Removable side frame of a robot base; it carries one shoulder bearing. Datum: inner face; (x,z) from the base's middle and the carriage face, mm.

- (77,400): housing, 90 spigot, eight M5 on a 100 circle, first at 22.5°.
- Foot rail, inside: M6 at x -145, -35, 35, 140 and fixed 6 mm dowels at x ±85, all z 27.5. Floor: z 15.
- 25 mm ties, M8: (-165,60), (150,60), (15,290).
- Front tie on edge x 177: M5 at z 218, 333.
- M10 stops, 3.4 kN: (159.3,352.5), (-17.8,406.6).
- M3 switches: (115.2,348.5), (16.5,378.7). M3 board posts: x -140 and 0, z 140 and 260. M4 clip: (104,250).
- Leads pass round (-45,85). A screwdriver passes at (-1.5,425.4).
- Cover inside: 61 mm from the shoulder axis; z 399 at the rear wall, x -195.

It comes off sideways for service. Dry inside; 60 yearly.

This frame must return to the same place after each service, and keep the bearing in line with the one opposite.

I mill it from 12 mm 6061-T6 plate with precision-milled faces, which is flat as bought, and anodise it. The 12 mm gives the M10 stops a full thread and leaves room for M5 threads in the front edge.

Two dowels locate it at the foot. The rear one enters a 6.02 mm hole and the front one a slot 8 mm long. The slot keeps the plate level but takes up the scatter in the dowels' distance, so the plate slides off without jamming. The lower edge ends at z 15.5, 0.5 mm above the floor, so the dowels alone set the plate's height. They have only 0.02 mm of play: with the edge right on the floor, a cut 0.05 mm too low would keep them out of their seats. The ties stand in seats 1.5 mm deep, which also part sideways.

A 57 mm radius round the shoulder leaves about 4 mm to the cover. Leads pass through a 170 × 70 mm window, and the screwdriver through an 11 mm hole. There is also a 98 mm opening at (77,191).

CAD program (CadQuery, mm):

```python
"""Near upright, drawn lying on its inner face: X runs as in the base, Y is the height over the carriage face, and Z points outward."""

from math import acos, asin, atan2, cos, degrees, dist, hypot, radians, sin
import cadquery as cq

SHOULDER = (77, 400)  # x, z; under the cover
LEAN = 33  # upper arm behind upright
SHOULDER_RANGE = (-2, 118)
BRAKING, STOP_GAP = 10, 0.5  # a limit switch trips so many degrees before the end of a range, and a bumper stands so many beyond it
PITCH = {5: 0.8}
CLEARANCE = {6: 6.6, 8: 9}
SLIP = 0.02  # holes and slots that slide over dowels are so much wider
LEAD_IN = 0.5
LET_IN, PLAY = 1.5, 0.1  # ties, pillars, spacers and bars stand in seats so deep, and so much wider than they are
PANEL_TOP = 353
FLOOR = 15  # top of the bottom plate
FOOT_GAP = 0.5  # under the near upright, whose height its dowels alone set
UPRIGHT_T = 12  # thickness
UPRIGHT_REAR, UPRIGHT_FRONT = -192, 177
UPRIGHT_TOPS = (392, 372)  # at the rear and the front
UPRIGHT_LOBE = 57  # radius round the shoulder
RAIL_H = 25
RAIL_SCREWS, RAIL_DOWELS = ([(x, FLOOR + RAIL_H / 2) for x in row] for row in ((-145, -35, 35, 140), (-85, 85)))
DOWEL_SLOT = 8  # of each pair of the frame's dowels, the front one stands in a slot so long
TIES, TIE_D = [(-165, 60), (150, 60), (15, 290)], 25
FRONT_TIE_SCREWS = (20, 135)  # down from the panel's top
CABLE_WINDOW = (-45, 85, 170, 70)  # x, z, length, height
BASE_CLIP = (104, 250)
BOARD = (-70, 200)
BOARD_W = 150
BOARD_H = 130
BOARD_SCREWS = [(x * (BOARD_W / 2 - 5), z * (BOARD_H / 2 - 5)) for x in (-1, 1) for z in (-1, 1)]
SHOULDER_DRIVE = (77, 191)
MOTOR_HOLE = 98
SPLINE_PILOT = 90
SPLINE_PCD = 100
LEVER_W = 24
LEVER_ANGLE = 82
STOP_R, SWITCH_R = 95, 64
BUMPERS = {"Shoulder": (30, 23, 10, 12)}  # diameter, height, thread, stud
SWITCH_EYE = 8  # the middle of its sensing face, ahead of its screw
SKIN_SCREWS = [(-52, 64), (20, 484)]  # the lower one is reached through the upright
ACCESS_D = 11


def polar(r, angle, centre=(0, 0)):
    return centre[0] + r * cos(radians(angle)), centre[1] + r * sin(radians(angle))


def circle_of(count, pcd, centre=(0, 0), start=0):
    return [polar(pcd / 2, start + k * 360 / count, centre) for k in range(count)]


def moved(points, by):
    return [(x + by[0], y + by[1]) for x, y in points]


def touch(point, centre, r, hand):
    """Where a line from point touches a circle."""
    toward = degrees(atan2(point[1] - centre[1], point[0] - centre[0]))
    return polar(r, toward + hand * degrees(acos(r / dist(point, centre))), centre)


def end_stops(centre, ends, width, stop_r, switch_r, bumper):
    """For a lever that swings to ends (angle, way): its bumpers, and its switches, which it covers from where they trip to the bumpers."""
    bumpers = [polar(stop_r, end + way * (STOP_GAP + degrees(asin((width + bumper) / 2 / stop_r))), centre) for end, way in ends]
    trips = [(end - way * BRAKING, way * 90) for end, way in ends]
    return bumpers, [polar(width / 2 - SWITCH_EYE, trip + aside, polar(switch_r, trip, centre)) for trip, aside in trips]


SPLINE_SCREWS = circle_of(16, SPLINE_PCD)
HOUSING_SCREWS = SPLINE_SCREWS[1::2]
LEVER_ENDS = [(LEAN - LEVER_ANGLE - end, way) for end, way in zip(SHOULDER_RANGE, (1, -1))]
SHOULDER_BUMPERS, SHOULDER_SWITCHES = end_stops(SHOULDER, LEVER_ENDS, LEVER_W, STOP_R, SWITCH_R, BUMPERS["Shoulder"][0])


def on_arm(point):
    """A point of the upper arm in the base's coordinates."""
    return polar(hypot(*point), degrees(atan2(point[1], point[0])) + LEAN, SHOULDER)


def make_near_upright():
    """Its inner face lies on z = 0."""
    rear, front = zip((UPRIGHT_REAR, UPRIGHT_FRONT), UPRIGHT_TOPS)
    foot = FLOOR + FOOT_GAP
    plate = (
        cq.Workplane("XY")
        .moveTo(UPRIGHT_REAR, foot)
        .lineTo(UPRIGHT_FRONT, foot)
        .lineTo(*front)
        .lineTo(*touch(front, SHOULDER, UPRIGHT_LOBE, 1))
        .threePointArc(polar(UPRIGHT_LOBE, 90, SHOULDER), touch(rear, SHOULDER, UPRIGHT_LOBE, -1))
        .lineTo(*rear)
        .close()
        .extrude(UPRIGHT_T)
    )
    window = (
        cq.Workplane("XY")
        .center(*CABLE_WINDOW[:2])
        .rect(*CABLE_WINDOW[2:])
        .extrude(UPRIGHT_T)
        .edges("|Z")
        .fillet(15)
    )
    plate = plate.cut(window)

    # the shoulder's seat, with a lead-in on both faces
    top = cq.Workplane("XY", origin=(0, 0, UPRIGHT_T))
    plate = (
        plate.copyWorkplane(top)
        .pushPoints([SHOULDER])
        .hole(SPLINE_PILOT)
        .edges("%CIRCLE")
        .filter(lambda e: abs(e.radius() - SPLINE_PILOT / 2) < 1e-4)
        .chamfer(LEAD_IN)
    )

    for points, d in (
        ([SHOULDER_DRIVE], MOTOR_HOLE),
        (moved(HOUSING_SCREWS, SHOULDER), 5),
        (TIES, CLEARANCE[8]),
        ([on_arm(SKIN_SCREWS[0])], ACCESS_D),
        (moved(BOARD_SCREWS, BOARD) + SHOULDER_SWITCHES, 3),
        (SHOULDER_BUMPERS, BUMPERS["Shoulder"][2]),
        ([BASE_CLIP], 4),
        (RAIL_SCREWS, CLEARANCE[6]),
    ):
        plate = plate.copyWorkplane(top).pushPoints(points).hole(d)

    # seats for the ends of the ties, in the inner face
    plate = (
        plate.copyWorkplane(cq.Workplane("XY"))
        .pushPoints(TIES)
        .circle((TIE_D + PLAY) / 2)
        .cutBlind(LET_IN)
    )

    # blind threads in the front edge, with three pitches of tapping drill under them
    threads = [(PANEL_TOP - down, 0) for down in FRONT_TIE_SCREWS]
    plate = (
        plate.copyWorkplane(cq.Workplane("YZ", origin=(UPRIGHT_FRONT, 0, UPRIGHT_T / 2)))
        .pushPoints(threads)
        .hole(5, 13)
        .pushPoints(threads)
        .hole(5 - PITCH[5], 13 + 3 * PITCH[5])
    )

    # the hole locates, and the slot keeps the direction and takes up the scatter of the dowels' distance
    hole, slot = RAIL_DOWELS
    plate = (
        plate.copyWorkplane(top)
        .pushPoints([hole])
        .hole(6 + SLIP)
        .edges(cq.selectors.NearestToPointSelector((*hole, 0)))
        .chamfer(LEAD_IN)
    )
    return (
        plate.copyWorkplane(top)
        .pushPoints([slot])
        .slot2D(DOWEL_SLOT, 6 + SLIP)
        .cutBlind(-UPRIGHT_T)
    )


result = make_near_upright()
```
